- This gear drives the input shaft of a cycloidal reducer in a robot's shoulder.
- It is driven by a spur pinion of module 1.5, 30 teeth and 20° pressure angle, 18 mm wide, at 49.5 mm centre distance.
- The reducer needs a further reduction of 1.2 ahead of it.
- Input shaft, measured from its shoulder: 20 mm diameter, 15.5 mm long, end tapped M6. Its key is 6 mm wide and 14.5 mm long, and stands 2.5 mm proud. The shoulder is 30 mm across.
- Peak torque at the shaft is 41 N m, reversing, at up to 3,530 rpm.
- Oil bath, closed housing.
- Quantity: 400 a year.

A reduction of 1.2 from 30 teeth gives 36, and 1.5 × (30 + 36) / 2 returns the 49.5 mm centre distance.

The face is 16 mm wide. That is 2 mm less than the pinion's, so small axial errors don't shorten the contact. It also stands 0.5 mm past the end of the shaft, so a washer and an M6 screw clamp the wheel to the shoulder.

I keep the body a plain disc. It weighs only about 0.25 kg, so a thinned web would save little and add turning work. There are 12 mm of steel between keyway and tooth root. The key's side pressure is 41 / 0.010 / (2.5 × 14.5) = 113 MPa, which a hardened bore takes easily.

16MnCr5 is hobbed and broached while soft, then case-hardened. Grinding the bore and afterwards the flanks removes the hardening distortion.

The part in CadQuery (millimetres):

```python
"""Wheel 2."""

import math
import cadquery as cq

module, teeth, width, backlash = 1.5, 36, 16, 0.03  # backlash: how much a tooth is thinned, in modules
bore = 20
key_width, key_depth = 6, 2.8  # DIN 6885: width, depth in the hub


def polar(radius, angle):
    return radius * math.cos(math.radians(angle)), radius * math.sin(math.radians(angle))


def flank(module, teeth, backlash):
    """(radius, half angle) up an involute flank of 20 degrees, from root to tip."""
    pitch = module * teeth / 2
    base, root, tip = pitch * math.cos(math.radians(20)), pitch - 1.25 * module, pitch + module

    def involute(r):
        a = math.acos(min(base / r, 1))
        return math.tan(a) - a

    def half(r):
        return math.degrees((math.pi / 2 - backlash) / teeth + involute(pitch) - involute(r))

    return [(r, half(r)) for r in (root, pitch, tip)]


side, step = flank(module, teeth, backlash), 360 / teeth
outline = cq.Workplane("XY")
for k in range(teeth):
    rise, fall = ([polar(r, k * step + way * a) for r, a in side] for way in (-1, 1))
    outline = outline.lineTo(*rise[0]) if k else outline.moveTo(*rise[0])
    outline = outline.threePointArc(rise[1], rise[2]).lineTo(*fall[2]).threePointArc(fall[1], fall[0])

wheel = (
    outline.close()
    .extrude(width)
    .cut(cq.Workplane("XY").circle(bore / 2).extrude(width))
    .edges("%CIRCLE")
    .edges(cq.selectors.BoxSelector((-bore / 2 - 1, -bore / 2 - 1, -1), (bore / 2 + 1, bore / 2 + 1, width + 1), boundingbox=True))
    .chamfer(0.5)
)

keyway = cq.Workplane("XY", origin=(0, 0, -1)).box(bore / 2 + key_depth, key_width, width + 2, centered=(False, True, False))

result = wheel.cut(keyway)
```
